- Closes the top of a robot vacuum's blower and lets air in at its middle. The bin above is removable, so fingers must be kept from the impeller.
- Datum: floor z = 0, blower axis at (0, 45), mm.
- Scroll wall in the base: 1.5 thick, top at z = 23.2. Inside, four arcs grow anticlockwise by 2.6 each from radius 33.5 to a rear outlet, x 20.2 to 42.6, y up to 87.
- Bosses for 2.6 screws, tops at z = 19.5: (−33, 76), (−37, 16), (39, 15), (50, 70).
- Impeller: 62 across, blade tops at z = 22.4, a central hub up to z = 33.3.
- Above: a housing floor at z = 25.2 with a hole of 58.4. Through it the bin's foam ring, 51 inside and 57 outside, presses down and needs a flat face at z = 24.9. The bin's outlet, 51 wide, is free up to z = 43.
- Flow 1.9 l/s, dusty air. 100,000 a year.

Between the scroll wall and the housing floor there are only 2 mm, so the cover is a plate 1.7 thick with its top at 24.9, where the foam ring seals. Screw heads would not fit on that level. I put the four ears down at the bosses' height, where the heads end at about 23.4.

A skirt reaches 3.7 mm down outside the scroll wall with 0.2 play. It centres the cover and makes the leak path longer.

The hub stands higher than the plate, so the inlet rises as a collar, 48.5 across, into the bin's outlet. A grille closes it at z = 34.3, 1 mm above the hub. Its slots are 3.5 wide with 1.5 bars, and leave about 960 mm², so air passes at only 2 m/s.

I mould it in ABS. The skirt leans 3.5 degrees and everything draws up or down, so the mould needs no slides.

CAD program (build123d, mm):

```python
"""Scroll cover."""

import math
from build123d import *

WALL = 2
THIN = 1.5
DRAFT = 1
SMALL_COVE = THIN / 2
SHUT = 3.5  # degrees that an edge leans where one half of the mould shuts on the other
CLEAR = 2.9
SEAL_Z = 24.9
FAN_Y = 45
FAN_Z = 24
FAN_INLET = 46
FAN_SHAFT = 8
GRILLE_Z, GRILLE_SLOT, GRILLE_PITCH = FAN_Z + FAN_SHAFT + 2.3, 3.5, 5  # finger guard over the blower's eye
SCROLL_R, SCROLL_STEP, TONGUE, SCROLL_END, SCROLL_TOP, SCROLL_SEAT = 33.5, 2.6, 50, 86, 23.2, 19.5
SCROLL_PLAY = 0.2  # of the cover's skirt round the scroll
SCROLL_SCREWS = [(-33, 76), (-37, 16), (39, 15), (50, 70)]
CUT = Mode.SUBTRACT


def edges_at(shape, z):
    return shape.edges().filter_by(lambda edge: all(abs((edge @ t).Z - z) < 1e-3 for t in (0, 0.5, 1)))


def blended(block, root, tip, foot, nose):
    """A feature whose tip is rounded by nose, and whose root runs with the radius foot into the face that it stands on."""
    if nose:
        block = block.fillet(nose, edges_at(block, tip))
    if foot:
        ground = Solid.make_box(400, 400, 1, Plane((-200, -200, root - 1 if tip > root else root)))
        block += ground
        block = block.fillet(foot, [edge for edge in edges_at(block, root) if edge.length < 400]) - ground
    return block


def rise(root, tip, draft=DRAFT, at=None, mode=Mode.ADD, foot=0.0, nose=0.0):
    """Extrudes the last sketch from the height root to tip, narrowing toward the tip; its sizes hold at the root, or at the height at."""
    way = math.copysign(1, tip - root)
    blocks = extrude(amount=abs(tip - root), dir=(0, 0, way), mode=Mode.PRIVATE).moved(Pos(0, 0, root)).solids()
    if draft:
        neutral = Plane((0, 0, root if at is None else at), z_dir=(0, 0, way))
        blocks = [block.draft([f for f in block.faces() if abs(f.normal_at().Z) < 0.5], neutral, draft) for block in blocks]
    add([blended(block, root, tip, foot, nose) for block in blocks], mode=mode)


def posts(spots, root, tip, d, draft=DRAFT, mode=Mode.ADD, foot=0.0, nose=0.0):
    """Round posts, or cored holes, of diameter d at the tip."""
    length, way = abs(tip - root), math.copysign(1, tip - root)
    wide = d / 2 + length * math.tan(math.radians(draft))
    planes = [Plane((x, y, root), (1, 0, 0), (0, 0, way)) for x, y in spots]
    blocks = [Solid.make_cone(wide, d / 2, length, p) if draft else Solid.make_cylinder(wide, length, p) for p in planes]
    add([blended(block, root, tip, foot, nose) for block in blocks], mode=mode)


def holes(spots, mouth, end, d, lead=0.0):
    """Pin holes, with a lead-in at the mouth."""
    posts(spots, mouth, end, d, 0, CUT)
    if lead:
        posts(spots, mouth, mouth + math.copysign(lead, end - mouth), d, 45, CUT)


def scroll_plan(grow, end=SCROLL_END):
    """The blower's scroll: four tangent arcs that widen anticlockwise from the tongue, and the outlet to the rear."""
    a = SCROLL_STEP / 2
    tongue = -a + SCROLL_R * math.cos(math.radians(TONGUE)) - grow
    start = math.degrees(math.acos((tongue + a) / (SCROLL_R + grow)))
    with BuildSketch() as plan:
        with BuildLine():
            arcs = [CenterArc((x * a, FAN_Y + y * a), SCROLL_R + grow + k * SCROLL_STEP, max(90 * k, start), 90 * (k + 1) - max(90 * k, start))
                    for k, (x, y) in enumerate(((-1, 1), (-1, -1), (1, -1), (1, 1)))]
            Polyline(arcs[-1] @ 1, ((arcs[-1] @ 1).X, end), (tongue, end), arcs[0] @ 0)
        make_face()
    return plan.sketch


with BuildPart() as cover:
    with BuildSketch():
        add(scroll_plan(2 * THIN + 0.25))
    rise(SCROLL_SEAT, SEAL_Z)
    with BuildSketch():  # ears
        for x, y in SCROLL_SCREWS:
            inward = (Vector(0, max(y, FAN_Y) if x > 45 else FAN_Y) - Vector(x, y)).normalized()
            with Locations(Location(Vector(x, y) + inward * 4, math.degrees(math.atan2(inward.Y, inward.X)))):
                SlotCenterToCenter(8, 7)
    rise(SCROLL_SEAT, SCROLL_SEAT + 1.7, 0)
    with BuildSketch():
        add(scroll_plan(SCROLL_PLAY + THIN, SCROLL_END + 5))
    rise(SCROLL_SEAT, SCROLL_TOP, SHUT, at=SCROLL_TOP, mode=CUT)
    holes(SCROLL_SCREWS, SCROLL_SEAT, SEAL_Z, CLEAR)
    posts([(0, FAN_Y)], SEAL_Z, GRILLE_Z + WALL, FAN_INLET + 2.5, 0.6, foot=SMALL_COVE, nose=THIN)  # the eye, and the grille over it
    posts([(0, FAN_Y)], SCROLL_TOP, GRILLE_Z, FAN_INLET, 0.6, CUT, nose=SMALL_COVE)
    with BuildSketch():
        with Locations((0, FAN_Y)):
            with GridLocations(GRILLE_PITCH, 0, 8, 1):
                Rectangle(GRILLE_SLOT, FAN_INLET)
            Circle(FAN_INLET / 2 - 0.8, mode=Mode.INTERSECT)
            Rectangle(FAN_INLET, 3, mode=CUT)
    rise(GRILLE_Z, GRILLE_Z + WALL, 0, mode=CUT)

result = cover.part
```
